The motor's speed controller in a small airplane lies inside the closed rear fuselage, where cooling air flows aft. This part carries it.

- Controller: 25 mm wide, 68 mm long, 10 mm high, 43 g, held by double-sided tape so that it can be changed.
- Seat: a pocket in the foam fuselage, 58.4 mm wide and 68.4 mm long. Ledges along both sides support the part from 24 mm off the centreline outward; the middle is open below.
- Glued in before the fuselage is closed, never removed.
- Load: the controller at 4 g, 1.7 N.
- Air should reach the controller's underside as well as its top.
- Another controller may be chosen later, so no tooling; 10,000 are needed a year.

A 1.7 N load over a 48 mm gap asks for little strength, and a later change of controller rules out a mould. A plate of 2 mm birch plywood, cut by laser, does the job.

It measures 58 x 68 mm, which leaves 0.2 mm of play all round in the pocket and rests 5 mm on each ledge. The corners have a 2 mm radius.

A slot of 44 x 10 mm runs fore and aft under the controller, so the air below the plate touches its underside. On each side of the slot 7.5 mm of plywood remains under the 25 mm case, and whole plywood at both ends, for the tape. Across the slot's length 24 mm of plywood still joins the two halves; the load's 20 N mm gives little more than 1 MPa there.

The part in CadQuery (millimetres):

```python
"""Platform."""

import cadquery as cq

PLY = 2  # birch plywood
PLATFORM_Y = (514, 582)
PLATFORM_HALF = 29
ESC_Y = sum(PLATFORM_Y) / 2

platform = (
    cq.Workplane("XY", origin=(0, ESC_Y, 0))
    .rect(2 * PLATFORM_HALF, PLATFORM_Y[1] - PLATFORM_Y[0])
    .extrude(PLY)
    .edges("|Z")
    .fillet(2)
    .faces(">Z")
    .workplane(origin=(0, ESC_Y, PLY))
    .slot2D(44, 10, 90)
    .cutThruAll()
)

result = platform
```
